This part carries one 2.6 kg battery inside a survey drone; 240 are needed a year. Measured from the wing's leading edge on the centre line (x aft, y outboard), the battery is 145 x 175 x 50 mm, centred at x 166, y 207.5, and hangs against the part's underside from two 20 mm straps at y 155 and 260. An inboard plate at y 75 to 78 has 20 mm slots at x 172 and 232; an outboard rib at y 319 to 325 has 10 mm slots at x 155 and 240, and all four slots are 6 mm high. Between the outboard pair, a connector on the rib fills x 170 to 230 at the part's level, inward to y 306. Four upright stops with 20 x 3 mm tabs stand at (89, 207.5), (243, 207.5), (116, 115.5) and (130, 299.5). Cables need the corner ahead of x 150 and inboard of y 114, and a hard landing pulls down with about 350 N.

The load is modest and every plywood neighbour meets the tray at a flat slot, so I cut it from 6 mm birch plywood by laser. It is then one flat profile with its joints built in.

Two 20 mm tabs enter the inboard plate. Two 17 mm wide fingers reach the outboard rib and end in 10 mm tabs. The four tabs don't share 350 N evenly, as the battery's centre lies close to the front pair. The outboard rib takes 187 N, nearly all of it on its front tab: over 10 x 6 mm, that is 3.1 MPa in shear. Bending is harder on the tray. With 187 N acting 21 mm beyond the tray's edge at y 301, the 17 x 6 mm front finger sees 38 MPa. The strip between the cable corner and the smaller window, about 21 mm wide, sees up to 43 MPa if the front inboard tab takes all of the other 163 N. Birch plywood of this thickness bears about 50 MPa along its face grain but only about 30 MPa across it, so the face grain must run outboard, along y.

Where the straps pass, the tray is 157 mm long, 6 mm more than the battery at each end, so they wrap round its edges. The stops sit in 3.2 mm notches open to the edge, which keeps them clear of the battery. The front inboard corner is cut away for the cables. Windows of 100 x 66 and 56 x 36 mm save weight and lie clear of both straps.

CAD program (build123d, mm):

```python
"""Pack tray. Built upright: x along the chord, z outboard."""

from build123d import *

SEAM_Y = 325
PLY, THICK_PLY = 3, 6
SLOT = PLY + 0.2
TAB = 20
END_RIB_FACE = SEAM_Y - THICK_PLY
BAY_HALF = 75
PACK = (145, 175, 50)
PACK_X = 166
PACK_Y = 207.5
STOP_GAP = 3
TRAY_HALF = PACK[0] / 2 + STOP_GAP + PLY
TRAY_TABS = ((172, 232), (155, 240))


def oblong(x0, x1, y0, y1, corner=0):
    face = Face(Wire.make_polygon([(x0, y0), (x1, y0), (x1, y1), (x0, y1)]))
    return face.fillet_2d(corner, face.vertices()) if corner else face


STOP_Y = PACK[1] / 2 + STOP_GAP + PLY / 2
STOPS = [Pos(x, PACK_Y + y) * Rot(0, 0, turn)  # y points at the pack
         for x, y, turn in ((PACK_X - TRAY_HALF + PLY / 2, 0, -90), (PACK_X + TRAY_HALF - PLY / 2, 0, 90), (PACK_X - 50, -STOP_Y, 0), (PACK_X - 36, STOP_Y, 180))]

x0, x1, inner = PACK_X - TRAY_HALF, PACK_X + TRAY_HALF, BAY_HALF + PLY
with BuildPart() as tray:
    with BuildSketch(Plane.XZ):
        add(oblong(x0, x1, inner, 282))
        add(oblong(x0 - 10, 150, inner - 10, PACK_Y - STOP_Y - PLY / 2, 8), mode=Mode.SUBTRACT)  # cable way
        add([oblong(x - TAB / 2, x + TAB / 2, BAY_HALF, inner) for x in TRAY_TABS[0]])
        add([oblong(x - 8.5, x + 8.5, 270, END_RIB_FACE) for x in TRAY_TABS[1]])
        add([oblong(x - TAB / 4, x + TAB / 4, END_RIB_FACE, SEAM_Y) for x in TRAY_TABS[1]])
        add(oblong(STOPS[3].position.X - TAB, TRAY_TABS[1][0], 270, PACK_Y + STOP_Y + PLY / 2, 5))
        with Locations((PACK_X, PACK_Y)):
            RectangleRounded(100, 66, 10, mode=Mode.SUBTRACT)
        with Locations((PACK_X + 32, 115)):
            RectangleRounded(56, 36, 10, mode=Mode.SUBTRACT)
        with Locations(*STOPS):
            Rectangle(TAB + 0.2, SLOT, mode=Mode.SUBTRACT)
    extrude(amount=THICK_PLY / 2, both=True)

result = tray.part
```
